A welded steel pedestal carries an industrial robot arm. Its octagonal wall, 8 mm thick and 931 mm high, with facets 309 mm wide, stands on a flat foot flange 30 mm thick. The corner between them needs stiffening from inside.

- There are four places, each at the middle of a facet, where wall and flange meet at 90°.
- From the wall's inner face, the flange runs 79 mm inward to a round opening. Cables hang there, so nothing may reach past its edge.
- A weld runs along the corner between wall and flange and must pass unbroken.
- The arm tips the pedestal with about 9 kN m, which pulls up to 6.1 kN on one facet. The foot screws stand about 130 mm outside the wall, so the corner also bends.
- The pedestal stands indoors.
- 1,200 are needed a year.

The corner has to resist 6.1 kN × 130 mm = 793 N m per facet. A flat triangular rib stiffens it with one cut and no bend. I laser-cut it from 8 mm S235, which matches the wall's thickness and welds readily to it.

The rib is 75 mm wide, so it stops 4 mm short of the cable opening, and 200 mm high. A 15 mm snipe at the inner corner clears the weld between wall and flange. That leaves 60 mm standing on the flange. Only four of the eight facets have a rib, so each rib may also draw half the pull of both neighbours: 6.1 × (1 + cos 45°) = 10.4 kN, or 1,352 N m. If this foot took all that alone, it would see 1,352,000 / (8 × 60² / 6) = 282 MPa, above the 235 MPa yield. So the rib can't be the only support, and it isn't: the flange, clamped by the foot screws, bears a facet's 793 N m at 793,000 / (309 × 30² / 6) = 17 MPa. The rib keeps the corner stiff.

Both tips end blunt, 15 mm across, because a feather edge would burn away under the weld.

CAD program (CadQuery, mm):

```python
"""Gusset."""

import cadquery as cq

GUSSET_W, GUSSET_H, GUSSET_T, GUSSET_SNIPE = 75, 200, 8, 15

result = (
    cq.Workplane("XY")
    .polyline([
        (GUSSET_SNIPE, 0),
        (GUSSET_W, 0),
        (GUSSET_W, GUSSET_SNIPE),
        (GUSSET_SNIPE, GUSSET_H),
        (0, GUSSET_H),
        (0, GUSSET_SNIPE),
    ])
    .close()
    .extrude(GUSSET_T)
)
```
